- Six of these hold the lid of a small aircraft 20 mm above its deck seats.
- Lower end: an M3 screw enters up to 4.5 mm. Upper end: an M3 screw enters 3.7 mm.
- The corner of a circuit board comes to about 5 mm from the axis at four of the six places.
- Soft holders may grip the outside, so it should be round and smooth.
- The battery presses on the lid with 23 N in hard manoeuvres. Crashes add side blows.
- Outdoor use, low mass.
- 12,000 a year.

At 12,000 a year the cheapest post is one whose outside needs no cutting. I take 5 mm round bar in aluminium 6061-T6, part it to 20 mm on a lathe and anodise it.

A 2.5 mm hole runs right through. M3 threads go 7 deep from each end, so neither screw can bottom before it clamps.

The wall outside the thread is 1 mm. Even if one post took the whole 23 N, the stress would be 23 / 12.6 mm² = 1.8 MPa, so crashes set the size. The 2.5 radius leaves about 2.5 mm to the board's corner.

Chamfers of 0.2 take the parting burr off both outer rims. The thread mouths are drawn sharp, and a burr from the tap would keep the post from seating flat: countersink both to 3.2 mm.

The part in FreeCAD (millimetres):

```python
"""Standoff."""

import FreeCAD as App
import Part
from FreeCAD import Vector

POST_H = 20
POST_D, POST_TAP = 5, 7
d = POST_D
length = POST_H
thread = 3
depth = POST_TAP

post = Part.makeCylinder(d / 2, length)
post = post.makeChamfer(0.2, [e for e in post.Edges if isinstance(e.Curve, Part.Circle)])
core = thread - {3: 0.5, 2: 0.4}[thread]
post = post.cut(Part.makeCylinder(core / 2, length + 2, Vector(0, 0, -1)))
post = post.cut(Part.makeCylinder(thread / 2, depth))
post = post.cut(Part.makeCylinder(thread / 2, depth, Vector(0, 0, length - depth)))

result = post
Part.show(result)
```
